- Job: four identical members carry the front suspension of a light cargo vehicle ahead of its main frame.
- Datum: front axle on the ground; x aft, z up.
- Upper pair, y ±70, axis z 627.5: welded end-on to a cross tube whose front face is at x 272.5. A brace meets each from below at x 66.
- Damper plates are welded under the upper pair at x −54 and −6; a level brace meets each outer side at x 75.
- An equipment tray lies on the upper pair, held by 4.2 mm tapping screws at x −120, −20 and 262.
- Lower pair, y ±25, axis z 174.5: welded under a beam that spans x 272.5 to 312.5.
- Two suspension plates, between x −102.3 and 42.3, are welded to all four. The lower pair passes through their 25.4 mm square openings.
- Load: 2.5 kN upward from each front wheel, at x 0.
- Outdoors; 160 a year.

The openings fix the outside at 25 mm square. I use S355 tube, which welds without heat treatment, sawn square at both ends.

The wall follows from the upper pair. With 2.5 kN acting 66 mm ahead of the brace, each tube sees 165 N·m. A 1.5 mm wall has a section modulus of 974 mm³ with its rounded corners, so that is 169 MPa, less than half the yield of 355 MPa.

The upper tubes must run from x 272.5 past the foremost screw at −120. The lower ones must run from 312.5 past the front plate at −102.3, which is 415 mm. A length of 420 mm does both, so one part serves all four places.

Three 3.4 mm pilot holes in one wall take the tray's screws, 27.5, 127.5 and 409.5 mm from the front end. The lower pair has the same holes only because the part is the same; its ends stay open, so it needs no vent for welding.

The part in CadQuery (millimetres):

```python
"""Keel tube. Here z runs aft along its axis from its front end, and x is up."""

import cadquery as cq

PILOT = 3.4
TUBE, RAIL = (25, 1.2), (25, 1.5)  # side, wall
TUBE_R, HALF = 3, TUBE[0] / 2
FRONT_X = 285
KEEL_L = 420
KEEL_X = FRONT_X - HALF - KEEL_L
TRAY_SCREW_X = (-120, -20, 262)

side, wall = RAIL
radius = max(TUBE_R, wall + 1)

bore = (
    cq.Workplane("XY")
    .rect(side - 2 * wall, side - 2 * wall)
    .extrude(KEEL_L)
    .edges("|Z")
    .fillet(radius - wall)
)
screw_holes = (
    cq.Workplane("YZ")
    .pushPoints([(0, x - KEEL_X) for x in TRAY_SCREW_X])
    .circle(PILOT / 2)
    .extrude(side)
)

result = (
    cq.Workplane("XY")
    .rect(side, side)
    .extrude(KEEL_L)
    .edges("|Z")
    .fillet(radius)
    .cut(bore)
    .cut(screw_holes)
)
```
